We need a collar that supports the lower end of a shaft seal's spring in a bioreactor. It turns with the shaft at up to 1,250 rpm, just under the lid, where culture splashes it.

Take the axis of the cross pin as datum. The pin is 3 mm thick and 22 mm long and lies loose through the 14 mm shaft. A sleeve of 17.5 mm outside diameter surrounds the shaft, slotted over the pin, and slides up and down inside your collar. The spring is 27 mm outside and 23 mm inside. Its lower end sits 2.5 mm above the datum and pushes down with 39 N, rising by 3 N per millimetre; it can be pressed 4 mm further.

The collar must rest on the pin and keep it from sliding out. Staff must be able to free the pin by hand for cleaning. Everything is steamed at 121 °C. Yearly need: 300.

The pin can hold the collar up, and the collar can hold the pin in, so no other fastener is needed.

A pocket in the underside, 24 mm long, 3.1 wide and 3 deep, drops over the 22 mm pin. The spring keeps it there. The pocket's ends are closed by the 26 mm rim, except for a slot 1 mm high across the bottom. Lifting the collar 2.1 mm brings the slot's roof above the pin, which then slides out. This takes about 45 N, which fingers can manage. With a fully closed rim the lift would be over 3 mm, most of what the spring has left.

The spring sits on a shoulder 4 mm up, centred by a 22 mm pilot that rises 2 mm into its coils. The bore is 17.6 mm, a sliding fit on the sleeve.

It is turned from 316L bar, the slot and pocket are milled, and it is electropolished because culture splashes it.

The model, in OpenSCAD:

```openscad
// Spring collar. z = 0 is its underside; the pin's axis lies along x at z = 1.5.

$fn = 96;

eps = 0.01;
play = 0.1;  // of a spigot in its bore
collar_d = 26;
collar_h = 4;
collar_slot = 1;
sleeve_d = 17.5;
pilot_d = 22;
pilot_h = 2;
pin_d = 3;
pin_pocket = 24;
pin_hole = pin_d + play;

module slot(length, width) {
    hull()
        for (side = [-1, 1])
            translate([side * (length - width) / 2, 0])
                circle(d = width);
}

module collar() {
    difference() {
        union() {
            cylinder(d = collar_d, h = collar_h);
            cylinder(d = pilot_d, h = collar_h + pilot_h);
        }
        translate([0, 0, -eps])
            cylinder(d = sleeve_d + play, h = collar_h + pilot_h + 2 * eps);
        translate([-collar_d, -pin_hole / 2, -eps])
            cube([2 * collar_d, pin_hole, collar_slot + eps]);
        translate([0, 0, -eps])
            linear_extrude(pin_d + eps)
                slot(pin_pocket, pin_hole);
    }
}

collar();
```
